- Adjustable lower end of a conveyor's leaning leg, near side.
- Datum: the leg's axis at the top of its foot plate. The leg leans 27° along the conveyor and splays 4° sideways; the plate lies flat on the floor.
- Sleeve: 46 mm square inside, from 85 to 245 mm along the axis at the lowest setting. The leg above it starts at 220 mm.
- The sleeve has an M8 nut on its outward face at 110 mm, for a pin bolt, and one at 165 mm, whose bolt presses on the tube.
- Adjustment: 40 mm, in steps of 20.
- Load: up to 1,500 N upward from the floor, when the loaded conveyor is pushed sideways at its head.
- Wet floor, hosed down; the sleeve is zinc-coated inside.
- 60 a year of this hand.

Stock square tube of 44 × 2 mm slides in the sleeve with 2 mm of play, which leaves room for zinc on both faces. It is S235, sawn and drilled, then welded to the plate and galvanised.

The lower end is sawn at a compound angle, 4° one way and 27.1° the other, so that it stands flat on the plate. The upper end is square at 215 mm, 5 mm short of the leg.

Three 9 mm holes at 110, 130 and 150 mm, in the outward wall only, give the steps. At full reach the tube still fills 90 mm of the sleeve, and the pressing bolt still meets it.

The pin carries about 1,330 N along the tube: 83 MPa on 8 × 2 mm of wall. At full reach the lean adds 85 Nm at the sleeve's mouth, only 19 MPa.

CAD program (CadQuery, mm):

```python
"""Foot tube near."""

import math
import cadquery as cq

M8 = 9
LEG = 44
WALL = 2
TUBE_R = 3
FOOT_STEPS = (0, 20, 40)
LEAN = 27
SPLAY = 4
FOOT_TOP = 215
FOOT_PIN = 110


def tan_(angle):
    return math.tan(math.radians(angle))


def rounded_bar(size, radius):
    """Square bar along z, long enough below the origin for the foot's mitre."""
    return (
        cq.Workplane("XY", origin=(0, 0, -LEG))
        .rect(size, size)
        .extrude(FOOT_TOP + LEG)
        .edges("|Z")
        .fillet(radius)
    )


bevel = math.degrees(math.atan2(tan_(LEAN), math.cos(math.radians(SPLAY))))

tube = rounded_bar(LEG, TUBE_R).cut(rounded_bar(LEG - 2 * WALL, TUBE_R - WALL))

# The foot end slopes along x by the splay and along y by the bevel
foot_plane = cq.Plane(origin=(0, 0, 0), normal=(tan_(SPLAY), tan_(bevel), 1))
below_foot = cq.Workplane(foot_plane).rect(4 * LEG, 4 * LEG).extrude(-4 * LEG)

# Bolt holes are in the +x wall
bolt_holes = (
    cq.Workplane("YZ", origin=(LEG / 2, 0, 0))
    .pushPoints([(0, FOOT_PIN + step) for step in FOOT_STEPS])
    .circle(M8 / 2)
    .extrude(-2 * WALL)
)

result = tube.cut(below_foot).cut(bolt_holes)
```
